Control panel on the sloping front of a benchtop coater. Positions (x, v) in mm: right of the cabinet's middle, and up the slope from its front edge.

- M5 screws: x -11 and 235.5, v 60 and 206.
- Opening: v 21 to 245, right edge x 241.3. The flat support on the left ends at x -20.5.
- Key caps 12.5 × 8: (15.5, 117), (44, 117); at v 79, x 15.5, 44, 72.5, 101.
- Light pipes 4.5 × 2.5, 6 left of and 9 below every key except those at x 15.5.
- Ten 2 mm light pipes, evenly from (32.5, 191.8) to (79.3, 145), show pressure against a grid.
- Readout 33.5 × 14.5: (170, 188.5).
- Snap-in switch banks: 38.8 × 30.8 at (170, 149), 28.8 × 30.8 at (170, 101). Barbs catch 1.7 behind the front face.
- Carries the control board, 12 behind.
- Mains inside: must be earthed.
- 100 yearly.

This is a flat plate with many openings, so a laser cuts it in one pass from 1.5 mm DC01. Steel can be earthed and takes welded studs for the board, which therefore needs no screws through the front. The thickness also suits the switch banks, whose barbs catch at 1.7 mm.

The plate measures 258.5 × 223.4 mm and leaves 0.3 mm to the opening above, below and on the right.

Each opening follows what passes through it:

- keys: 0.6 mm of play all round, so that they don't rub;
- light pipes: 0.1 mm, since they are glued in;
- switch banks: 0.1 mm, so that the barbs hold.

The narrowest strip of metal is 2.75 mm, beside the right-hand screws.

The pressure grid is engraved 0.5 mm wide and 0.3 mm deep, with its lines ending at the lamps. A coat of paint only 25 µm thick keeps it readable.

The model, in FreeCAD:

```python
"""Panel."""

import FreeCAD as App
import Part
from FreeCAD import Vector

T = 1.5
SEAM = 0.3
OPENING = 482.6
SKIN = OPENING / 2 - SEAM
CLEAR = {3: 3.4, 4: 4.5, 5: 5.5, 6: 6.6}
RAIL_X = 235.5
RAIL_HOLES = 146
PANEL_X = -17.5
PANEL_LOW = 21
PANEL_HIGH = 245
MID_SCREW_X = -11
PANEL_MID = (PANEL_LOW + PANEL_HIGH) / 2
KEY = (12.5, 8)
KEY_X = 15.5
KEY_PITCH = 28.5
KEY_ROWS = (117, 79)
KEYS = [(KEY_X + k * KEY_PITCH, KEY_ROWS[row]) for k, row in ((0, 0), (1, 0), (3, 1), (0, 1), (1, 1), (2, 1))]
KEY_LAMPS = [(x - 6, v - 9) for x, v in KEYS[1:3] + KEYS[4:]]
LAMP_WINDOW = (4.5, 2.5)
LAMP_D = 2
CHART, CHART_STEP, CHART_N, TICK = (32.5, 145), 5.2, 9, (0.5, 0.3)
CHART_LAMPS = [(CHART[0] + k * CHART_STEP, CHART[1] + (CHART_N - k) * CHART_STEP) for k in range(CHART_N + 1)]
COLUMN, READOUT_V, READOUT = 170, 188.5, (33.5, 14.5)
BANKS, DIGIT, BANK_ENDS, BANK_H = {3: 149, 2: 101}, 10, 12, 33


def slab(x, y, z0, z1):
    return Part.makeBox(x, y, z1 - z0, Vector(-x / 2, -y / 2, z0))


def block(x0, x1, y0, y1, z0, z1):
    return Part.makeBox(x1 - x0, y1 - y0, z1 - z0, Vector(x0, y0, z0))


def window(x, y, width, height):
    return slab(width, height, -T, 0).translated(Vector(x, y, 0))


def hole(x, y, radius):
    return Part.makeCylinder(radius, T, Vector(x, y, -T))


def chart_lines():
    return [*[((x, CHART[1]), (x, v)) for x, v in CHART_LAMPS[:-1]], *[((CHART[0], v), (x, v)) for x, v in CHART_LAMPS[1:]], CHART_LAMPS[::CHART_N]]


engraved = True

panel = block(PANEL_X, SKIN, PANEL_LOW + SEAM, PANEL_HIGH - SEAM, -T, 0)

openings = []
for x in (MID_SCREW_X, RAIL_X):
    for y in (PANEL_MID - RAIL_HOLES / 2, PANEL_MID + RAIL_HOLES / 2):
        openings.append(hole(x, y, CLEAR[5] / 2))
for x, v in KEYS:
    openings.append(window(x, v, KEY[0] + 1.2, KEY[1] + 1.2))
for x, v in KEY_LAMPS:
    openings.append(window(x, v, LAMP_WINDOW[0] + 0.2, LAMP_WINDOW[1] + 0.2))
for x, v in CHART_LAMPS:
    openings.append(hole(x, v, LAMP_D / 2 + 0.1))
readout = window(COLUMN, READOUT_V, *READOUT)
openings.append(readout.makeFillet(1.5, [e for e in readout.Edges if e.BoundBox.ZLength > T / 2]))
for digits, v in BANKS.items():
    openings.append(window(COLUMN, v, digits * DIGIT + BANK_ENDS - 3, BANK_H - 2))
panel = panel.cut(openings)

if engraved:  # the grid that the pressure lamps are read by
    grooves = []
    for start, end in chart_lines():
        a, b = Vector(*start, 0), Vector(*end, 0)
        groove = slab((b - a).Length + TICK[0], TICK[0], -TICK[1], 0)
        place = App.Placement((a + b) * 0.5, App.Rotation(Vector(1, 0, 0), b - a))
        grooves.append(groove.transformed(place.toMatrix()))
    panel = panel.cut(grooves)

result = panel.removeSplitter()
Part.show(result)
```
